- Holds the upper end of a standing gear pin in the moulded lid of a small gearbox.
- The pin is hardened and ground, 2.00 mm. It must slip in blind as the lid is lowered.
- Datum: the face of the lid's boss, z = 0, into the lid. The boss is glass-filled nylon, 6.2 mm across, with 1.8 mm of depth available.
- The pins end at z = 1.2 or 1.5, depending on the position.
- A steel gear turns below. Its end face is at z = -0.4 and must run against this piece, not against the nylon, with about 0.1 mm of play.
- Side load from the pin: up to 120 N at stall.
- Greased for life.
- Two per gearbox, 40,000 a year.

Held directly in nylon, a 2 mm pin would load it over a very small area. A brass shank of 4 mm doubles the width: over about 1.1 mm of full contact, 120 N gives 27 MPa. It still leaves 1.1 mm of boss round it.

Brass C360 turns quickly from bar and runs well against a greased steel gear. The shank is 1.6 mm long, so it covers both pin lengths and stays clear of the bottom of the seat. It is knurled for grip and has a chamfered end.

A flange 5 mm across and 0.3 thick stops the bush at the boss and faces the gear, which leaves the 0.1 mm of play. The bore is reamed to 2.01 mm, close enough to hold the gear centres. A countersink at the flange finds the pin during assembly.

CAD program (CadQuery, mm):

```python
"""Pin bush."""

import cadquery as cq

RUNNING_BORE = 2.01
PRESS = 0.02
BREAK = 0.1
BUSH_D = 4.0
BUSH_L = 1.6
BUSH_FLANGE_D = 5.0
BUSH_FLANGE_T = 0.3

length = BUSH_L
bore = RUNNING_BORE

result = (
    cq.Workplane("XY")
    .circle(BUSH_FLANGE_D / 2)
    .extrude(-BUSH_FLANGE_T)
    .faces(">Z")
    .workplane()
    .circle(BUSH_D / 2 + PRESS)
    .extrude(length)
    .faces(">Z")
    .edges()
    .chamfer(2 * BREAK)
    .faces("<Z")
    .workplane()
    .cskHole(bore, bore + 4 * BREAK, 90)
)
```
